- End stop on a sliding patient tabletop: it meets a fixed rubber buffer at the end of the stroke.
- Datum: the inner face of an aluminium beam under the top, at the middle of the beam's 18 mm thick shelf. y leads away from the face, z up, x along the stroke.
- The buffer is 25 mm in diameter and 20 mm long. Its axis runs along x at y = 23, z = −8.
- The tabletop's underside is at z = 9.
- Along the stroke the stop passes the fixed carriages of the top's rail guide. Their sides are flush with the beam's face, at y = 0, and their tops are at z = −14.
- Load: 368 kg pushed by hand at 0.3 m/s. With 10 mm of buffer squeeze that is about 3.3 kN along x.
- It is fitted after the top has been slid onto its rails.
- Occasional splashes.
- 400 a year.

A solid block is the simplest thing that can take 3.3 kN on its end. It is sawn from 6061-T6 flat bar, drilled and anodised, with no milling but for the step named below.

Its end face is 35 × 30 mm, from z −22 to 8. That covers the buffer's full height and all but the last 0.5 mm of its width, and stays 1 mm below the tabletop.

Along the stroke it is 50 mm long, with two 9 mm holes 26 mm apart for M8 screws into the beam. The buffer pushes 23 mm away from the beam's face, a moment of 76 N·m. This pulls the more loaded screw with about 1.8 kN, which an M8 carries easily. The holes run straight across the block, so it can be screwed on from the middle of the table once the top is in place.

A plain block would rub on the guide's carriages: its lowest 8 mm, from z −22 to −14, would pass their sides with no gap. So a step 2 mm deep is milled into the face toward the beam, from z −22 up to −11. It leaves 2 mm beside the carriages and 3 mm over their tops. The shelf begins at z −9, so the block loses no seat on it, and the buffer begins at y = 10.5, so it still meets a full face.

The part in CadQuery (millimetres):

```python
"""Long lug. Here y leads toward the beam, against the brief's y: the block lies at y = -35 to 0, with the beam's face at 0."""

import cadquery as cq

SIDES = (-1, 1)
CLEARANCE = {8: 9}
LONG_LUG = (50, 35, 30)
LUG_STEP = (2, -11)  # its depth and its upper edge; the guide's carriages pass in it

LUG_SCREWS = [(s * 13, 0) for s in SIDES]


def make_long_lug():
    (wide, deep, high), (step, edge) = LONG_LUG, LUG_STEP
    profile = [(-deep, 8 - high), (-step, 8 - high), (-step, edge), (0, edge), (0, 8), (-deep, 8)]
    return (
        cq.Workplane("YZ")
        .workplane(offset=-wide / 2)
        .polyline(profile)
        .close()
        .extrude(wide)
        .copyWorkplane(cq.Workplane("XZ", origin=(0, -deep, 0)))
        .pushPoints(LUG_SCREWS)
        .hole(CLEARANCE[8])
    )


result = make_long_lug()
```
